Each of the twelve teeth in a servo motor's stator needs, at its connection end, a piece that keeps the coil off the iron, guides the winding and holds the coil's two terminals; that makes 600,000 a year. Measured from the end of the iron, with u across the tooth and v outwards from the motor's axis, the tooth is 4 mm wide from v 17.2 to 23.6 and has a 1 mm hole at v 25; the iron spans a 33 mm bore and a 54 mm outside, with a neighbour every 30 degrees. The coil of 0.475 mm wire builds up 3.55 mm, two 0.7 x 5.2 mm pins stand at u ±2.2, v 25.3, and a 1.2 mm board that they are soldered to lies 4.7 mm above the iron. The coil carries 230 V, reaches about 131 °C and is finally cast in epoxy.

Soldering and a 131 °C winding rule out the common nylons, so the piece is moulded in PPS-GF40, straight round its two pins.

A crown 1 mm high covers the tooth's end, its edges rounded to 0.8 mm so that the wire bends without kinking. Walls on both sides keep the turns in place: 3.8 mm high toward the bore and 4.7 mm outside. The coil tops out at 1 + 3.55 = 4.55 mm, so the board rests on the outer walls and clears the wire by 0.15.

The outer wall is 1.9 mm thick to carry the pins' bosses. These are 3.2 mm high and hold 2 mm of each pin; the rest passes through the board and stands 0.5 mm out for solder. Above each boss the wall is notched, so that the wire's end can reach its pin.

A 0.9 mm peg, 1.5 long, enters the 1 mm hole in the iron and places the piece. With 0.1 mm of play it grips nothing, so the winding machine must hold the piece down and square until the first turns do.

CAD program (CadQuery, mm):

```python
"""Terminal insulator. The cap for the rear end, moulded round two terminal pins."""

import math
import cadquery as cq

STATOR_D, STATOR_BORE = 54, 33
TOOTH_HALF = 2
TIP_V = 17.2
YOKE_V = 23.6
PEG_V = 25
PEG_D = 0.9
PEG_L = 1.5
CROWN_H, CROWN_R, INNER_WALL_H, OUTER_WALL_H, WING_H, PIN_BOSS_H = 1, 0.8, 3.8, 4.7, 2.6, 3.2
INNER_WALL_HALF, OUTER_WALL_HALF, WING_HALF, OUTER_WALL_T = 3.9, 4.1, 5.4, 1.9  # the outer wall carries peg and pin bosses
PIN_U = 2.2
PIN_V = 25.3
PIN_D = 0.7
PIN_DEPTH = 2
PIN_BOSS_R = 1

PINS = [(PIN_U, PIN_V), (-PIN_U, PIN_V)]  # start and finish of a coil


def outer_wall_face():
    """An insulator's outer wall steps down at its ends, where the leads pass."""
    side = [(WING_HALF, 0), (WING_HALF - 0.05, WING_H - 0.5), (OUTER_WALL_HALF, WING_H + 0.5), (OUTER_WALL_HALF - 0.05, OUTER_WALL_H)]
    return cq.Workplane("XZ").polyline(side + [(-u, z) for u, z in side[::-1]]).close()


def make_tooth_insulator():
    """The cap before its pin bosses and notches: a rounded crown between two walls, and a peg that enters the iron."""
    crown = (
        cq.Workplane("XZ", origin=(0, TIP_V - 0.2, 0))
        .polyline([(TOOTH_HALF, 0), (TOOTH_HALF - 0.02, CROWN_H), (-TOOTH_HALF + 0.02, CROWN_H), (-TOOTH_HALF, 0)])
        .close()
        .extrude(-(YOKE_V - TIP_V + 0.4))
        .edges("|Y and >Z")
        .fillet(CROWN_R)
    )
    bore_r = STATOR_BORE / 2
    corner_v = math.sqrt(bore_r**2 - INNER_WALL_HALF**2)
    inner_wall = (
        cq.Workplane("XY")
        .moveTo(INNER_WALL_HALF, corner_v)
        .lineTo(INNER_WALL_HALF, TIP_V)
        .lineTo(-INNER_WALL_HALF, TIP_V)
        .lineTo(-INNER_WALL_HALF, corner_v)
        .threePointArc((0, bore_r), (INNER_WALL_HALF, corner_v))
        .close()
        .extrude(INNER_WALL_H, taper=0.6)
    )
    outer_wall = (
        cq.Workplane("XY")
        .center(0, YOKE_V + OUTER_WALL_T / 2)
        .rect(2 * WING_HALF + 1, OUTER_WALL_T)
        .extrude(OUTER_WALL_H, taper=0.6)
        .intersect(outer_wall_face().extrude(-STATOR_D / 2))
    )
    peg = cq.Workplane("YX", origin=(0, PEG_V, 0)).circle(PEG_D / 2).extrude(PEG_L, taper=1)
    return crown.union(inner_wall).union(outer_wall).union(peg)


cap = make_tooth_insulator()
for u, v in PINS:
    boss = cq.Workplane("XY", origin=(u, v, 0)).circle(PIN_BOSS_R - 0.05).extrude(PIN_BOSS_H, taper=0.6)
    cap = cap.union(boss)

# the coil's ends reach the pins through two notches
for u, v in PINS:
    notch = (
        cq.Workplane("YX", origin=(u, v, OUTER_WALL_H))
        .rect(4, 2 * PIN_BOSS_R + 0.1)
        .extrude(OUTER_WALL_H - PIN_BOSS_H, taper=1)
    )
    cap = cap.cut(notch)

pin_holes = cq.Workplane("XY", origin=(0, 0, PIN_BOSS_H)).pushPoints(PINS).circle(PIN_D / 2).extrude(-PIN_DEPTH)

result = cap.cut(pin_holes)
```
